- In a bed mover's lift, a square crossbar carries a fork at each end. Two of these parts hold the bar against the lift carriage, without play.
- Datum: the bar's centre, 62 mm to one side of the carriage's middle.
- Bar: 25 mm square, corners rounded to 1.5 mm. It may not be drilled here.
- In front of the bar: a flat steel bridge, 20 mm thick and 60 mm high, with 11 mm holes 19 mm above and below the centre.
- Behind: a fixed sheet wall, 15.5 mm from the bar's rear face, which the carriage travels along.
- Outward: a carriage plate, 26 mm from the datum.
- Each clamp holds 427 N m that twist the bar.
- Screws can be reached only from the front. 240 a year.

To keep the bar from tipping over the edge of its flat, a clamp that presses on its middle needs 427 N m / 11 mm = 39 kN, the 11 mm being half the bar's flat. That is 19.5 kN for each of two M10 screws, within reach of grade 8.8.

Nuts don't fit in front of the rear wall, and no spanner gets there. So the clamp is itself the nut: a plate with two M10 threads, 38 mm apart. At 12 mm thick it gives the screws a thread length of one diameter and leaves 3.5 mm to the wall.

The screws pull 8 mm outside the bar's flat, which bends the plate with 156 N m. Over 40 mm of width that is 156,000/960 = 163 MPa, so I choose S355. The 60 mm height matches the bridge, and 6 mm stay free to the carriage plate.

It is laser-cut, drilled and tapped, then zinc plated, because thick paint would creep under the load.

The part in FreeCAD (millimetres):

```python
"""Crossbar clamp.

x runs along the bar, y up, z to the front; z = 0 is the face toward the rear wall, 24.5 behind the bar's centre."""

import FreeCAD as App
import Part
from FreeCAD import Vector

BRIDGE = (20, 60)
BAR_CLAMP = (40, BRIDGE[1], 12)
BAR_CLAMP_HOLES = 38


def through(places, t, d):
    """Holes down through a plate that lies on z = 0."""
    return [Part.makeCylinder(d / 2, t, Vector(x, y, 0)) for x, y in places]


def either_side(at, span):
    return [(at[0], at[1] + span / 2), (at[0], at[1] - span / 2)]


BAR_CLAMP_THREADS = through(either_side((0, 0), BAR_CLAMP_HOLES), BAR_CLAMP[2], 10)

clamp = Part.makeBox(*BAR_CLAMP, Vector(-BAR_CLAMP[0] / 2, -BAR_CLAMP[1] / 2, 0))
corners = [e for e in clamp.Edges if abs(e.CenterOfMass.z - BAR_CLAMP[2] / 2) < 1e-6]
clamp = clamp.makeFillet(6, corners)
clamp = clamp.cut(BAR_CLAMP_THREADS)

result = clamp
Part.show(result)
```
